The gripper's spindle turns in this part, which also closes the front of the wrist's gear housing.

Datum: spindle axis at the housing's front face; y right, z up, x forward. The spindle carries two bearings 60 × 78 × 10 at x 8–18 and 25–35, and a seal 65 × 78 × 6 at 37–43. Its flange starts at x 45.

The teeth of three gears stand 4 mm out of the housing: 79.5 mm across on the axis, a 30 mm idler at (14.2, 49.8) on an 8 mm pin, and a pinion 28.5 mm across at (31.5, 69.5). The hubs stand out further: on the axis 65.4 mm across, to the bearing at x 8; the idler's 17 across, to x 5.9; the pinion's 19 across, to x 5.5. The pinion's end needs a bush, 18 outside and 5 long, from x 6.

Housing threads, M5: (±35, −35), (−35, 35), (−34, 96), (38, 96); a 6 mm dowel at (0, −48). A 28 mm opening at (−14.5, 87) must be shut. Bending 270 N m; rain. 20 a year.

Bearings, seal and gears ask for one stiff piece that reaches 43 mm forward, 2 mm short of the spindle's flange. I mill it from 6061: a 13 mm plate against the housing and a round barrel, 114 mm in diameter, round the bearings.

Both bearings sit in 77.99 mm bores, a light press. A web 7 mm thick between them sets their distance; its 73 mm bore touches only their outer rings. The front bore runs on to take the seal.

On the housing's side a pocket 6 mm deep follows the gears, which leaves 2 mm in front of their teeth and 0.1 mm in front of the idler's hub. The pocket's floor holds the pinion's bush and the idler's pin, so the pinion is supported at its far end too. The plate stays flat over the 28 mm opening and shuts it. The screw heads are sunk to leave 8 mm under them; dowel and idler pin locate the part.

The part in CadQuery (millimetres):

```python
"""Roll collar. Here x runs back, not forward: the housing's front face lies at x = -92, and the spindle's axis at y = 0, z = -30."""

import math
import cadquery as cq


def polar(r, angle, centre=(0, 0)):
    return (centre[0] + r * math.cos(math.radians(angle)), centre[1] + r * math.sin(math.radians(angle)))


def heading(a, b):
    """The direction from one point to another."""
    return math.degrees(math.atan2(b[1] - a[1], b[0] - a[0]))


def crossing(a, from_a, b, from_b):
    """The point at those distances from two others, left of the line between them."""
    span = math.dist(a, b)
    return polar(from_a, heading(a, b) + math.degrees(math.acos((from_a**2 + span**2 - from_b**2) / (2 * from_a * span))), a)


DOWEL_D = 6
DOWEL_HOLE = 12
CLEAR = {3: 3.4, 4: 4.5, 5: 5.5, 6: 6.6, 8: 9, 10: 11}
CAP_HEAD = {3: (5.5, 2.5), 4: (7, 3), 5: (8.5, 4), 6: (10, 5), 8: (13, 6), 10: (16, 8)}  # ISO 4762: head, key
BODY_FRONT = -92
BODY_LEFT = -45
BODY_RIGHT = 51
ROLL_Z = -30
COLLAR_FRONT = -135
COLLAR_R = 57
ROLL_MOTOR_AT = (31.5, 39.5)
ROLL_MODULE = 1.5
SPINDLE_TEETH = 51
IDLER_TEETH = 18
ROLL_TEETH = 17
IDLER_AT = crossing((0, ROLL_Z), ROLL_MODULE * (SPINDLE_TEETH + IDLER_TEETH) / 2, ROLL_MOTOR_AT, ROLL_MODULE * (IDLER_TEETH + ROLL_TEETH) / 2)
ROLL_SEAT = 77.99
COLLAR_T = 13
GEAR_ROOM = 6
COLLAR_DOWEL = [(0, -78)]
IDLER_PIN = (8, 40)
COLLAR_BOLTS = [(-35, -65), (35, -65), (-35, 5), (-34, 66), (38, 66)]


def across(x):
    """The workplane across the x axis, with y and z as its own axes."""
    return cq.Workplane("YZ", origin=(x, 0, 0))


def discs(points, d, a, b):
    return across(min(a, b)).pushPoints(points).circle(d / 2).extrude(abs(b - a))


def link(a, ra, b, rb, x):
    """Two circles and the tangents between them."""
    way = heading(a, b)
    side = math.degrees(math.acos((ra - rb) / math.dist(a, b)))
    return (
        across(x)
        .moveTo(*polar(ra, way + side, a))
        .threePointArc(polar(ra, way + 180, a), polar(ra, way - side, a))
        .lineTo(*polar(rb, way - side, b))
        .threePointArc(polar(rb, way, b), polar(rb, way + side, b))
        .close()
    )


def seat(at, d, face, to):
    """A fitting bore with its lead-in."""
    lead = face + math.copysign(0.5, to - face)
    return (
        cq.Workplane("XY", origin=(0, at[0], at[1]))
        .polyline([(face, 0), (face, d / 2 + 0.5), (lead, d / 2), (to, d / 2), (to, 0)])
        .close()
        .revolve(360, (0, 0, 0), (1, 0, 0))
    )


def make_roll_collar():
    roll, plate, floor = (0, ROLL_Z), BODY_FRONT - COLLAR_T, BODY_FRONT - GEAR_ROOM

    body = (
        across(plate)
        .moveTo((BODY_LEFT + BODY_RIGHT) / 2, (ROLL_Z + 76) / 2)
        .rect(BODY_RIGHT - BODY_LEFT, 76 - ROLL_Z)
        .extrude(COLLAR_T)
        .union(discs([roll], 2 * COLLAR_R, plate, BODY_FRONT))
    )
    for y, z, r in [(BODY_LEFT, 76, 4), (BODY_RIGHT, 76, 4), (BODY_LEFT, 5, 10), (BODY_RIGHT, -5, 10)]:
        corner = cq.selectors.NearestToPointSelector(((plate + BODY_FRONT) / 2, y, z))
        body = body.edges("|X").edges(corner).fillet(r)

    collar = discs([roll], 2 * COLLAR_R, COLLAR_FRONT, plate).faces("<X").edges().chamfer(2)

    return (
        body.union(collar)
        .cut(seat(roll, ROLL_SEAT, COLLAR_FRONT, -117))
        .cut(link(roll, 41, ROLL_MOTOR_AT, 15.5, floor).extrude(GEAR_ROOM))
        .cut(seat(roll, ROLL_SEAT, floor, -110))
        .cut(seat(ROLL_MOTOR_AT, 18, floor, floor - 5.2))
        .cut(discs([IDLER_AT], IDLER_PIN[0], floor, plate))
        .cut(discs(COLLAR_DOWEL, DOWEL_D, BODY_FRONT, BODY_FRONT - DOWEL_HOLE))
        .cut(discs([roll], 73, -117, -110))
        .cut(discs(COLLAR_BOLTS, CLEAR[5], COLLAR_FRONT, BODY_FRONT))
        .cut(discs(COLLAR_BOLTS, CAP_HEAD[5][0] + 1, COLLAR_FRONT, BODY_FRONT - 8))
    )


result = make_roll_collar()
```
